The covers of our mower's drive wheels snap on by five hooks, and moulding those hooks leaves five openings in the cover's face. I need a silver trim that hides them.

Measure from the wheel's axis. The face is flat out to radius 47 mm, then rises by 5.2 degrees to the rim at 105.8. The openings lie every 72 degrees, each 12.3 wide, from radius 94.7 to 97.8. Leave the cover's hollows open: one of radius 37 in the middle, and one in line with each opening, 12 to either side and out to radius 87; one of these five runs into the middle. Midway between openings, grooves start at radius 72; stay off those too.

You may sink the trim 1.2 mm into the cover. It sees sun, hose water and wet grass, and we have no paint line for plastics. We need 40,000 a year.

Five openings to hide and five hollows to leave open lead to one continuous band that runs round five lobes. In one piece, the lobes keep their places and go on in one movement.

At each tip the band runs from radius 92.5 to 101. It covers the opening by 2.2 mm on the inside and about 3 on the outside. Between lobes it comes in to about radius 49 to 69, short of the grooves.

The star follows the dished face and is 1.5 mm thick. With 0.1 of tape under it in a bed 1.2 deep, it stands 0.4 proud, and the bed's edge guards its sides against grass.

I mould it in silver ASA, coloured through, which stands sunlight without paint. One lobe's tip has a flat 0.5 deep for the gate, so that the scar stays clear of the bed.

The model, in build123d:

```python
"""Wheel star."""

import math
from build123d import *

Z = Vector(0, 0, 1)
BOND = 0.1  # adhesive tape under trim
COVER_R = 105.8
COVER_TOP = 57.5
DISH_R = 51
DISH = 5.3
LOBES = 5
GATE_FLAT = 0.5  # on the edges of cover and star, keeps their gates' scars off the next piece
STAR_OUT = [(65, -27.5, 8), (101, -22.5, 15), (101, 22.5, 15), (65, 27.5, 8)]
STAR_IN = [(48, -17, 0.6), (92.5, -14.5, 9), (92.5, 14.5, 9), (48, 17, 0.6)]


def oblong(w, h, r, x=0, y=0):
    return [(x + a * w / 2, y + b * h / 2, r) for a, b in ((1, -1), (1, 1), (-1, 1), (-1, -1))]


def bends(points):
    """Each corner of an outline that runs anticlockwise: its place, radius, the way in and the way out."""
    spots = [Vector(p[0], p[1]) for p in points]
    return [(p, (*points[k], 0)[2], (p - spots[k - 1]).normalized(), (spots[(k + 1) % len(spots)] - p).normalized()) for k, p in enumerate(spots)]


def inset(points, by):
    """The outline moved inward."""
    return [(*tuple(p + Z.cross(a + b) * (by / (1 + a.dot(b))))[:2], r and max(r - math.copysign(1, a.cross(b).Z) * by, 0.3)) for p, r, a, b in bends(points)]


def outline(points):
    """A face from corners (x, y, radius)."""
    ends = []
    for p, r, a, b in bends(points):
        half = math.radians(a.get_angle(b)) / 2
        ends.append((p - a * (r * math.tan(half)), p + (b - a).normalized() * (r / math.cos(half) - r), p + b * (r * math.tan(half))) if r else (p,))
    edges = []
    for here, following in zip(ends, ends[1:] + ends[:1]):
        edges += [Edge.make_three_point_arc(*here)] if len(here) > 1 else []
        edges.append(Edge.make_line(here[-1], following[0]))
    return Face(Wire(edges))


def prism(points, plane, start, end, draft=0.0):
    """An outline drawn out along the plane's normal, narrowing toward the end by the draft."""
    if not draft:
        return Solid.extrude(plane.offset(start) * outline(points), plane.z_dir * (end - start))
    far = inset(points, abs(end - start) * math.tan(math.radians(draft)))
    return Solid.make_loft([plane.offset(h) * outline(p).outer_wire() for h, p in ((start, points), (end, far))], ruled=True)


def revolved(points):
    """A profile (r, z, corner radius) turned about z."""
    return Solid.revolve(Plane.XZ * outline(points), 360, Axis.Z)


def dish(top, bottom):
    """The cover's dished face, between two depths."""
    line = lambda d: [(0, COVER_TOP - DISH - d), (DISH_R - 4, COVER_TOP - DISH - d), (COVER_R + 2, COVER_TOP - d + 0.2)]
    return revolved(line(bottom) + line(top)[::-1])


def lobed(points, turn=0):
    """An outline repeated round the wheel."""
    return [(*tuple(Vector(x, y).rotate(Axis.Z, turn + 360 / LOBES * k))[:2], r) for k in range(LOBES) for x, y, r in points]


def star(grown):
    return prism(inset(lobed(STAR_OUT), -grown), Plane.XY, 40, 62).cut(prism(inset(lobed(STAR_IN), grown), Plane.XY, 40, 62))


with BuildPart() as trim:
    add(star(0))
    add(prism(oblong(4, 60, 0, STAR_OUT[1][0] - GATE_FLAT + 2), Plane.XY, 40, 62), mode=Mode.SUBTRACT)
    add(dish(-0.4, 1.2 - BOND), mode=Mode.INTERSECT)

result = trim.part
```
